A transformer's drain and sampling valve is shut by a screw plug. We need the outer closure that keeps dirt and rain off the plug and holds the oil if the plug weeps.

Sizes along the valve's axis, from the shoulder behind its threaded nose:
- The brass nose is M24 x 1.5 and ends at 15 mm. The shoulder is flat out to a diameter of 29 mm.
- The plug, up to 13.7 mm in diameter there, stands out of the nose to 20 mm when shut.
- A flat nitrile ring, 24 x 16 mm and 2 mm thick, seals on the nose's end. It should be squeezed by 20%, however hard the closure is tightened.

Oil pressure is at most 0.35 bar. The closure stays outdoors in rain from -25 to 40 °C, and comes off with a common spanner about once a year. Volume: 600 a year.

I turn the cap from brass C360. It cuts cleanly, and it won't rust onto the brass nose between yearly samples.

The skirt controls the squeeze. From its end to the seal's seat is 16.6 mm, while the nose is 15 mm long. When the skirt lands on the valve's shoulder, 1.6 mm is left for the 2 mm ring, which is the 20% wanted. More torque then loads brass, not rubber.

Behind the seat a 16 mm recess, 4.4 mm deep, clears the plug's end by 1 mm, and the crown over it is 3 mm thick. A relief groove beside the seat lets the thread run out.

Pressure hardly matters: 0.035 MPa over a 24 mm circle is 16 N. The outside is therefore set by handling: 30 mm diameter, with a 27 mm hexagon 7 mm high at the outer end. The seal is glued in, so it comes off with the cap.

The model, in build123d:

```python
"""Drain cap. z runs outward along the valve's axis; the shoulder behind the nose is at z = 19."""

from collections import namedtuple
from math import copysign
from build123d import *

SQUEEZED = {2: 1.6, 3: 2.4, 4: 3.2, 5: 4, 8: 6, 10: 8}
THIN_SEAL = 2
EDGE = 0.5
Thread = namedtuple("Thread", "male d pitch root tip relief", defaults=[False])
MALE, FEMALE = True, False
UNDERCUT, INNER_UNDERCUT, UNDERCUT_W = {0.7: 0.55, 1: 0.8, 1.5: 1.15, 1.75: 1.3, 2: 1.5, 2.5: 1.8}, 0.25, {1: 2, 1.5: 4, 2: 4}
DRAIN_NOSE_THREAD = Thread(MALE, 24, 1.5, 19, 34, True)
PLUG_THREAD = Thread(MALE, 16, 1.5, 19, 33)
PLUG_L = 39
DRAIN_CAP_THREAD = Thread(FEMALE, 24, 1.5, DRAIN_NOSE_THREAD.tip + SQUEEZED[THIN_SEAL], DRAIN_NOSE_THREAD.root, True)
DRAIN_CAP_D, DRAIN_CAP_FLATS, DRAIN_CAP_HEAD_Z = 30, 27, (36, 43)


def outline(points, plane=Plane.XZ):
    """A closed outline through (u, v) points; a third number rounds that corner."""
    with BuildSketch(plane) as sketch:
        with BuildLine():
            Polyline(*[p[:2] for p in points], close=True)
        make_face()
        for u, v, radius in [p for p in points if len(p) == 3]:
            fillet(sketch.vertices().sort_by_distance((u, v, 0))[0], radius)
    return sketch.sketch


def flats(across, z, sides=6):
    """What is cut from a round to leave spanner flats."""
    with BuildSketch(Plane.XY.offset(z)) as sketch:
        Circle(across)
        RegularPolygon(across / 2, sides, major_radius=False, mode=Mode.SUBTRACT)
    return sketch.sketch


def full_turns_from(thread):
    return thread.root + copysign(UNDERCUT_W[thread.pitch], thread.tip - thread.root) if thread.relief else thread.root


def threaded(thread):
    """Outline points of a thread from its root to its tip: relief groove or run-out, crest, lead-in."""
    male, d, pitch, root, tip, relief = thread
    r, way = d / 2, copysign(1, tip - root)
    lead, groove = (-UNDERCUT[pitch], -UNDERCUT[pitch]) if male else (EDGE, INNER_UNDERCUT)
    edge = full_turns_from(thread)
    start = [(r + groove, root), (r + groove, edge), (r, edge)] if relief else [(r, root)]
    return [*start, (r, tip - way * abs(lead)), (r + lead, tip)]


r, room, ledge, (low, top) = DRAIN_CAP_D / 2, PLUG_THREAD.d / 2, DRAIN_CAP_THREAD.root, DRAIN_CAP_HEAD_Z
with BuildPart() as part:
    revolve(outline([(0, PLUG_L + 1), (room, PLUG_L + 1), (room, ledge), *threaded(DRAIN_CAP_THREAD), (r, DRAIN_CAP_THREAD.tip), (r, top - 1), (r - 2, top), (0, top)]), Axis.Z)
    extrude(flats(DRAIN_CAP_FLATS, low), top - low, mode=Mode.SUBTRACT)

result = part.part
```
